Inside a walking robot's thigh, a crank turns a drive's 200 N m into the push and pull of a rod that bends the knee. The drive's face is 70 mm across, with six M5 threads on a 54 mm circle and three 6 mm pins, 4 mm proud, on a 37.8 mm circle; one pin lies on the crank's line, and the nearest threads 30° to each side of it. The rod's eye is 10 mm wide and holds full-complement needles of 12 mm bore. Its middle runs 15 mm above the drive's face and 40 mm from the axis. The rod carries up to 6 kN, at 30° to 90° to the crank's line over 120° of travel; to keep it to that, the controller tapers the torque to 120 N m at both ends. The pocket round the crank has a 65 mm radius, and a fixed wall stands 24 mm above the face. Sixty a year.

The needles run straight on the crank's pin, so the pin must be hard. A separate pin would have only 9.5 mm of metal to hold it against an overhung 6 kN. I therefore mill crank and pin from one block of 42CrMo4, then induction-harden the pin to 56 HRC and grind it.

The rod's middle lies 5.5 mm above the pin's shoulder: 6,000 × 5.5 / 170 = 195 MPa in the 12 mm pin, at a root radius of only 0.4 mm.

The plate is 6 mm thick. With the rod at 30°, 5.2 kN pulls along the crank, 12 mm above the plate's middle. At the drive's edge, where the plate is 38 mm wide, that would bend the plate alone to about 300 MPa, which also speaks for steel.

A 20 mm boss lifts the rod clear of the countersunk M5 heads. An E-clip groove leaves the eye 1 mm of float. The pin ends 23.2 mm up, 0.8 mm short of the wall.

The model, in OpenSCAD:

```openscad
// Knee crank. z is the drive's axis, the drive's face lies at z = 15, and the pin is on +x. Crank and pin are one piece; the rod runs between the boss and the E-clip.

$fn = 96;
eps = 0.01;

LEAD = 0.5;
SCREW = 5;
CLEARANCE = 5.5;
COUNTERSINK = 2.24;  // x the thread, ISO 10642

OUTPUT_CIRCLE = 54;
TOOTH = 0.7;  // module of the planetary gears
SUN_TEETH = 12;
LEG_RING_TEETH = 96;
LEG_FACE = 15;
DRIVE_PIN = 6;
KNEE_CRANK = 40;
KNEE_PIN = 12;
CRANK_R = 35;
CRANK_THICK = 6;
CRANK_BOSS = 9.5;
CRANK_EYE_R = 13;
PIN_ROOT = 0.4;
E_CLIP = [9, 18.5, 1.1];  // DIN 6799: groove, outside, thickness
ROD_THICK = 10;
CRANK_BORE = 22;
PIN_CHAMFER = 0.3;

planet_circle = (LEG_RING_TEETH + SUN_TEETH) * TOOTH / 2;

CRANK_FACE = LEG_FACE + CRANK_BOSS;
CRANK_JOURNAL = ROD_THICK + 1;
CRANK_GROOVE = [CRANK_FACE + CRANK_JOURNAL, E_CLIP[2] + 0.05];  // height and width
CRANK_TOP = CRANK_GROOVE[0] + 2.7;

low = CRANK_GROOVE[0];
high = CRANK_GROOVE[0] + CRANK_GROOVE[1];
plate = LEG_FACE + CRANK_THICK;

module bolt_circle(d, count, start = 0) {
    for (k = [0 : count - 1])
        rotate(start + k * 360 / count)
            translate([d / 2, 0, 0])
                children();
}

// A hole along -z, with a 90 degree mouth of that diameter.
module drill(d, depth, mouth = 0) {
    translate([0, 0, -depth - eps])
        cylinder(d = d, h = depth + 2 * eps);
    if (mouth > 0)
        translate([0, 0, -(mouth - d) / 2])
            cylinder(d1 = d, d2 = mouth + 2 * eps, h = (mouth - d) / 2 + eps);
}

module pin() {
    r = KNEE_PIN / 2;
    boss_r = r + 4;
    root = [for (a = [270 : -15 : 180])
        [r + PIN_ROOT + PIN_ROOT * cos(a), CRANK_FACE + PIN_ROOT + PIN_ROOT * sin(a)]];

    rotate_extrude()
        polygon(concat(
            [[0, plate - 1], [boss_r, plate - 1], [boss_r, CRANK_FACE]],
            root,
            [[r, low], [E_CLIP[0] / 2, low], [E_CLIP[0] / 2, high], [r, high],
             [r, CRANK_TOP - PIN_CHAMFER], [r - PIN_CHAMFER, CRANK_TOP], [0, CRANK_TOP]]
        ));
}

difference() {
    union() {
        translate([0, 0, LEG_FACE])
            linear_extrude(CRANK_THICK)
                hull() {
                    circle(CRANK_R);
                    translate([KNEE_CRANK, 0]) circle(CRANK_EYE_R);
                }
        translate([KNEE_CRANK, 0, 0]) pin();
    }

    // Three drive pins
    translate([0, 0, LEG_FACE])
        bolt_circle(planet_circle, 3)
            rotate([180, 0, 0])
                drill(DRIVE_PIN, CRANK_THICK, DRIVE_PIN + 2 * LEAD);

    // Output screws
    translate([0, 0, plate])
        bolt_circle(OUTPUT_CIRCLE, 6, 30)
            drill(CLEARANCE, CRANK_THICK, COUNTERSINK * SCREW);

    translate([0, 0, plate])
        drill(CRANK_BORE, CRANK_THICK);
}
```
